The wheel arm of a transport vehicle is a 10 mm steel plate that bends too easily when the wheel is pushed sideways, and this piece stiffens it. With the arm's pivot axis as datum, the wheel, 160 × 50 mm, has its centre 250 behind and 22 above, and its inner face 10 mm outboard of the plate's outer face; near the pivot the plate reaches from 31 below to 30 above the axis, and a welded boss of 36 mm diameter passes through it and stands 37 mm out. The side push is 690 N at the wheel, and 300 pieces are needed a year.

A side push of 690 N bends the arm about a vertical axis, where a flat plate is weakest. A closed tube on its outer face resists that, and twisting as well. I use 25 × 50 × 3 mm rectangular tube in S235, welded along the plate.

At the boss's edge, 232 mm from the wheel's centre, the moment is 160 N m. The tube alone has a modulus of about 3,050 mm³ and sees 52 N/mm². The 61 mm high plate alone would see 157, with about an eighth of the tube's stiffness.

A height of 50 leaves about 5 mm of plate above and below for the weld. The tube is 180 long: it starts 150 mm behind the pivot, 20 mm clear of the tyre, and ends 30 mm ahead of it. A hole through both walls takes the boss, to be welded round. At 36 mm, the boss's own diameter, it would have no play and the boss could jam. So it is drilled 36.5 mm, which leaves 0.25 mm all round. Sawing and one drilling do it all.

The model, in CadQuery:

```python
"""Arm box. Welded along the arm's outer face and round the boss; drawn about the middle of its length."""

import cadquery as cq

PIVOT_X = 250
BOSS_D = 36
ARM_BOX, ARM_BOX_X = (25, 50, 3, 4), (100, 280)  # a tube boxes the arm against side loads: width, height, wall, corner

(w, h, wall, r), (x0, x1) = ARM_BOX, ARM_BOX_X
inside = cq.Workplane().box(x1 - x0, w - 2 * wall, h - 2 * wall).edges("|X").fillet(r - wall)
tube = cq.Workplane().box(x1 - x0, w, h).edges("|X").fillet(r).cut(inside)

bore = (
    cq.Workplane("XZ")
    .center(PIVOT_X - (x0 + x1) / 2, 0)
    .circle((BOSS_D + 0.5) / 2)  # with play, so that the boss passes both walls
    .extrude(w, both=True)
)

result = tube.cut(bore)
```
